Background: a revolving lamp carrier has a plate at each end, which ties pivot, bars and door together. One design should serve both ends. Datum: the turning axis; −y is the lamps' side.

- Three 26 mm UV-C tubes stand at x = −55, 0 and 55, y = −24. The plate closes the space at their ends and should reflect.
- Two 10 mm square bars at x = ±27.5, y = 0 have M5 threads in their ends.
- The pivot's flange has M4 threads at (−12, −10.5), (0, −16) and (12, −10.5). A lamp lead in an 11.8 mm bush passes on the axis.
- The door is a curved sheet behind the lamps. Its inside has a radius of 219 mm about (0, −178), and it is fixed to the plates.
- Two M5 pegs stand at x = 42 and 62, y = 0. The inner one meets the hard stops with up to 3 N m.
- While turning, the carrier passes fixed edges 82 mm from the axis.
- Yearly need: 1,200.

A flat plate does all of this, so it is laser cut from 6 mm aluminium 6061-T6, drilled and tapped, then tumbled and polished to reflect the UV.

The outline starts as a circle of 77 mm radius. It covers the outer tubes, whose far sides lie 73 mm from the axis, and clears the fixed edges by 5 mm. The back follows the door's 219 mm arc. That gives a glued edge about 145 mm long and 6 mm wide at each end of the door, with no screws showing outside. The front is trimmed to a flatter arc of 84 mm.

The thickness also gives the M5 pegs more than seven turns of thread. At the stop the inner peg sees 3 / 0.042 = 71 N. Bars and pivot are screwed through clearance holes, and a 12 mm hole takes the bush. Turned over, the same plate closes the other end, where the peg holes stay empty.

The part in FreeCAD (millimetres):

```python
"""End plate."""

import FreeCAD as App
import Part
from FreeCAD import Vector

CLEAR = {4: 4.5, 5: 5.5}  # ISO 273 medium
SIDES = (-1, 1)


def both(points):
    return [(side * x, y) for side in SIDES for x, y in points]


WALL = 3
BODY_R = 222
CARRIER_R = 178
PLATE_T = 6
PLATE_R = 77
BAR_X = 27.5
SENSOR_R = 62
PEG_R = 42
PIVOT_SCREWS = [(-12, -10.5), (0, -16), (12, -10.5)]


def holes(points, z, diameter, depth):
    """Holes that run from each point at height z along -z."""
    return [
        Part.makeCylinder(diameter / 2, depth, Vector(x, y, z - depth))
        for x, y in points
    ]


# The seam is turned to +y, where the outline is trimmed away
end = Part.makeCylinder(PLATE_R, PLATE_T)
end.rotate(Vector(0, 0, 0), Vector(0, 0, 1), 90)
end = end.common(Part.makeCylinder(BODY_R - WALL, PLATE_T, Vector(0, -CARRIER_R, 0)))
end = end.common(Part.makeCylinder(84, PLATE_T, Vector(0, 13, 0)))

cutters = holes([(0, 0)], PLATE_T, 12, PLATE_T)
cutters += holes(PIVOT_SCREWS, PLATE_T, CLEAR[4], PLATE_T)
cutters += holes(both([(BAR_X, 0)]), PLATE_T, CLEAR[5], PLATE_T)
cutters += holes([(SENSOR_R, 0), (PEG_R, 0)], PLATE_T, 5, PLATE_T)
end = end.cut(cutters).removeSplitter()

result = end
Part.show(result)
```
